Between a wheel gear and a brush roller's pinion runs one intermediate gear, under water in a pool robot.

- Mates: module 2, 20 degrees. A 52-tooth gear lies 73 mm away and a 21-tooth gear 42 mm away, on opposite sides.
- Datum: the mates' inboard face. Their teeth run from 0 to 17 mm and thin by 0.65 degrees toward 17.
- Fixed plastic pin: 10 mm at its root at -1.5, tapering by 0.6 degrees a side to its end at 15.5.
- 14 mm bosses round the pin face the gear at -0.3 and 15.5.
- Speed up to 73 rpm, both directions.
- Tooth load 48 N running, 470 N when the roller jams.
- No grease; fine dirt in the water.
- 4,000 needed yearly.

The centre distances fix 21 teeth. Acetal suits a gear that runs wet and ungreased on plastic, and moulding forms the teeth at no extra cost.

With 17 mm of face width a jam gives 470 / (17 x 2 x 0.33) = 42 MPa at the tooth root, below acetal's strength of about 65 MPa. That holds only for rounded roots. A sharp corner about doubles the stress, to some 84 MPa, so a jammed roller could crack the teeth. Both corners of every tooth gap therefore have a radius of 0.6 mm. That brings the peak down to about 1.5 x 42 = 63 MPa, just below the strength, and stays within the 0.69 mm between the roots and the mates' tips.

Moulded teeth need draft. I let it run against that of the mates, full size at 17 and thinner at 0. The sloping flanks then bear along their whole length instead of at one end.

The body is hollow: a 3 mm rim under the teeth, a 3 mm web and a 15.6 mm hub. Even walls keep the gear round as it cools. On the outboard side the web is set back 1.8 mm, so the 14 mm boss fits inside the rim with 0.3 mm of room.

The bore is 10.2 mm at the inboard face and tapers like the pin, which keeps about 0.2 mm of play along its length.

The part in FreeCAD (millimetres):

```python
"""Idler gear, about its own axis. The mates' inboard face, the brief's 0, lies at y = -239.5, and outboard is toward -y."""

import math
import FreeCAD as App
import Part
from FreeCAD import Vector

WALL = 3
BORE_DRAFT = 0.65
GEAR_MODULE = 2
PINION_TEETH = 21
TOOTH_ROOT_R = 0.6  # in both corners of every tooth gap; sharp ones would crack when the roller jams
GEAR_Y = (239.5, 256.5)
IDLER_PIN = 10
IDLER_END = 255


def polar(r, angle):
    return Vector(r * math.cos(math.radians(angle)), 0, r * math.sin(math.radians(angle)))


def line(a, b):
    return Part.LineSegment(a, b).toShape()


def arc(a, middle, b):
    return Part.Arc(a, middle, b).toShape()


def lean(depth, draft):
    return abs(depth) * math.tan(math.radians(draft))


def peg(d, h0, h1, draft):
    """A drafted peg about the gear's axis, d across at h0; heights run toward -y."""
    return Part.makeCone(d / 2, d / 2 - lean(h1 - h0, draft), abs(h1 - h0), Vector(0, -h0, 0), Vector(0, h0 - h1, 0))


def involute(teeth, h, less=0.0):
    """A spur gear's outline, 20 degrees, with a tooth on +x, so much under its full size all round."""
    pitch = GEAR_MODULE * teeth / 2
    base, root, tip = pitch * math.cos(math.radians(20)), pitch - 1.25 * GEAR_MODULE - less, pitch + GEAR_MODULE - less
    unrolled = lambda r: math.tan(math.acos(min(base / r, 1))) - math.acos(min(base / r, 1))
    half = lambda r: math.degrees(math.pi / 2 / teeth - less / base + unrolled(pitch) - unrolled(r))
    low, edges = max(base, root + 0.3), []
    bend = math.radians(90 - 180 / teeth + half(root)) / 2  # half the turn from a flank to the floor of its gap
    reach, fill = TOOTH_ROOT_R * math.tan(bend), TOOTH_ROOT_R * (1 / math.cos(bend) - 1)  # from a corner to the ends and the middle of its arc
    for k in range(teeth):
        spot = lambda r, side, step=k: polar(r, 360 * step / teeth + side * half(r))
        a, b = spot(root, 1), spot(root, -1, k + 1)  # the corners of the gap after this tooth
        floor = (b - a).normalize()
        a_middle = a + (Vector(a).normalize() + floor).normalize() * fill
        b_middle = b + (Vector(b).normalize() - floor).normalize() * fill
        edges += [
            line(spot(root + reach, -1), spot(low, -1)),
            arc(spot(low, -1), spot(pitch, -1), spot(tip, -1)),
            line(spot(tip, -1), spot(tip, 1)),
            arc(spot(tip, 1), spot(pitch, 1), spot(low, 1)),
            line(spot(low, 1), spot(root + reach, 1)),
            arc(spot(root + reach, 1), a_middle, a + floor * reach),
            line(a + floor * reach, b - floor * reach),
            arc(b - floor * reach, b_middle, spot(root + reach, -1, k + 1)),
        ]
    outline = Part.Wire(edges)
    outline.translate(Vector(0, -h, 0))
    return outline


def spur_gear(teeth, full, thin, web):
    """The teeth's draft runs from one face to the other. The idler's runs against its mates', so that the flanks bear all along, with 0.4 of backlash."""
    way, inside = math.copysign(1, thin - full), GEAR_MODULE * (teeth - 2.5) - 6
    gear = Part.makeLoft([involute(teeth, full), involute(teeth, thin, lean(thin - full, BORE_DRAFT))], True, True)
    gear = gear.cut(peg(inside, thin, full + way * (web + WALL), 1))
    return gear.cut(peg(inside, full, full + way * web, 1))


end = IDLER_END - 0.3
gear = spur_gear(PINION_TEETH, *GEAR_Y[::-1], GEAR_Y[1] - end)
gear = gear.fuse(peg(15.6, end - 1, GEAR_Y[0], 0.6))
gear = gear.cut(peg(IDLER_PIN + 0.2, GEAR_Y[0], IDLER_END, 0.6))

result = gear
Part.show(result)
```
